An electron multiplier in a vacuum probe needs -1 to -3 kV, at under 1 mA, brought from a feedthrough to its terminal. The feedthrough's coupling, 2.1 mm in bore with a set screw 3.5 mm below its mouth, stands 24 mm off the probe's axis; straight above it, 99.5 mm from the mouth, an M1.6 screw enters the terminal's outward face, which is 23.6 mm off the axis. The multiplier's alumina body is held on steel 58 mm below the terminal, so in a 200 °C bake it grows less than metal would, and the terminal mustn't be pushed; an earthed cover lies 18 mm from the axis, the housing wall 33.3 mm, and an earthed 9.5 mm post is centred 10.6 mm to one side of the lead. One goes into each of 300 probes a year.

The current is tiny, so 2 mm 304L wire will do; what shapes the lead is heat. Over the 58 mm where ceramic stands beside wire, steel grows about 58 × 10e-6 × 180 = 0.1 mm more. A straight wire would push that on the terminal. This one is bowed 8 mm out of line, and the bow bends instead.

The bow goes sideways, away from the post. Toward the axis it would run into the earthed cover; outward, its surface would reach 33 mm, 0.3 mm from the housing wall and far too close for 3 kV; toward the post it would hit it. It leaves and returns at 30 degrees, with 8 mm bend radii and 35 mm between the two slants.

The top is flattened to 0.8 x 3.9 mm, so it lies flat on the terminal, and has a 1.8 mm hole for the screw. The lower end reaches 5.5 mm into the coupling.

CAD program (CadQuery, mm):

```python
"""Bias lead. Its bow gives as the wire grows more than the multiplier's ceramic body.

The origin is the centre of the lead's foot, 5.5 mm below the coupling's mouth; z points up, x outward from the probe's axis,
and the post stands on the +y side. LEAD_FOOT, MULTIPLIER_Z and BIAS_Z are heights above the floor of the feedthrough flange,
23 mm below the coupling's mouth.
"""

from math import radians, tan
import cadquery as cq

M1_6_CLEAR = 1.8
EYE_END = 2.5
POST_L = 137
PIN_D = 2
LEAD_FOOT = 17.5
JOGGLE_ANGLE = 30
JOGGLE_R = 8
BOW_Z, BOW_OUT, BOW_L = 20, 8, 35
EYE_T, EYE_W, EYE_L, EYE_BLEND = 0.8, 3.9, 8.5, 2.4
MULTIPLIER_H, MULTIPLIER_RISE, MULTIPLIER_TERMINAL = 90, 1.5, 16
MULTIPLIER_Z = POST_L + MULTIPLIER_RISE - MULTIPLIER_H
BIAS_Z = MULTIPLIER_Z + MULTIPLIER_H - MULTIPLIER_TERMINAL
BIAS_LEAD_L = BIAS_Z + EYE_END - LEAD_FOOT


def eyed_lead(length, *corners):
    """A wire whose top is flattened and pierced for a screw."""
    wire_end = length - EYE_L - EYE_BLEND
    blend = (
        cq.Workplane("XY", origin=(0, 0, wire_end))
        .circle(PIN_D / 2)
        .workplane(offset=EYE_BLEND)
        .rect(EYE_T, EYE_W)
        .loft()
    )
    flat = cq.Workplane("XY", origin=(0, 0, length - EYE_L)).rect(EYE_T, EYE_W).extrude(EYE_L)

    way = [(0, 0), *corners, (0, wire_end)]
    path = cq.Wire.makePolygon([cq.Vector(0, y, z) for y, z in way]).fillet(JOGGLE_R)
    wire = cq.Workplane("XY").circle(PIN_D / 2).sweep(path)

    hole = (
        cq.Workplane("YZ", origin=(0, 0, length - EYE_END))
        .circle(M1_6_CLEAR / 2)
        .extrude(EYE_T, both=True)
    )
    return blend.union(flat).union(wire).cut(hole)


rise = BOW_OUT / tan(radians(JOGGLE_ANGLE))

result = eyed_lead(
    BIAS_LEAD_L,
    (0, BOW_Z),
    (-BOW_OUT, BOW_Z + rise),
    (-BOW_OUT, BOW_Z + rise + BOW_L),
    (0, BOW_Z + 2 * rise + BOW_L),
)
```
